- Holds a clear dome on the front of an underwater camera, and comes off when the dome is scratched.
- Heights run forward from the front face of the dome's flange. The flange is 74 across and 4 thick; the dome itself is 66 across.
- The housing ends at −4 and has an O-ring in that face. Outside it carries a thread M76 x 1 from −12 to −4, with a shoulder 80 across at −14.
- The camera lies in a slot 84 wide and must keep its view to the sides.
- The sea presses the dome onto its seat with up to 12 bar. The ring only keeps the O-ring squeezed at the surface.
- Sea water; 20 a year.

As the sea itself holds the dome shut at depth, the ring can be light. It is a cap nut with a 2 mm wall, 80 outside, so it runs flush with the housing and clears the slot by 2 mm a side.

A lip 3 mm thick reaches in to 67. It bears on 3.5 mm of the flange all round and stays 0.5 clear of the dome. It stands only 3 mm ahead of the flange, to keep the view open.

The thread runs from −12 to −3, with a relief of 76.4 in front of it where the tool runs out and the flange sits. The ring stops 2 mm short of the housing's shoulder, so it always tightens on the dome.

It is turned and threaded on the end of an aluminium tube, parted off, and anodised.

The part in build123d (millimetres):

```python
"""Dome ring."""

import math
from build123d import *

CAMERA_D = 80
CAMERA_THREAD = (76, 1)
DOME_R = 33


def outline(points, radius=0):
    """A polygon. A third number rounds that corner, or chamfers it if negative."""
    ends = []
    for k, p in enumerate(points):
        r, here = p[2] if len(p) > 2 else radius, Vector(p[:2])
        a, b = ((Vector(q[:2]) - here).normalized() for q in (points[k - 1], points[(k + 1) % len(points)]))
        half = math.radians(a.get_angle(b)) / 2
        back = r / math.tan(half) if r > 0 else -r
        crown = here + (a + b).normalized() * (r / math.sin(half) - r) if r > 0 else None
        ends.append((here + a * back, crown, here + b * back))
    with BuildSketch() as sketch:
        with BuildLine():
            for k, (start, crown, end) in enumerate(ends):
                if (start - ends[k - 1][2]).length > 1e-6:
                    Line(ends[k - 1][2], start)
                if crown is not None:
                    ThreePointArc(start, crown, end)
                elif start != end:
                    Line(start, end)
        make_face()
    return sketch.sketch


def spin(profile, mode=Mode.ADD):
    """Revolves (diameter, z) corners about Z."""
    revolve((Plane.XZ * outline([(p[0] / 2, *p[1:]) for p in profile])).faces(), Axis.Z, mode=mode)


thread = CAMERA_THREAD[0]
with BuildPart() as ring:
    spin([(thread, -12), (CAMERA_D, -12, -0.3), (CAMERA_D, 3, -1), (2 * DOME_R + 1, 3), (2 * DOME_R + 1, 0), (thread + 0.4, 0), (thread + 0.4, -3), (thread, -3)])

result = ring.part
```
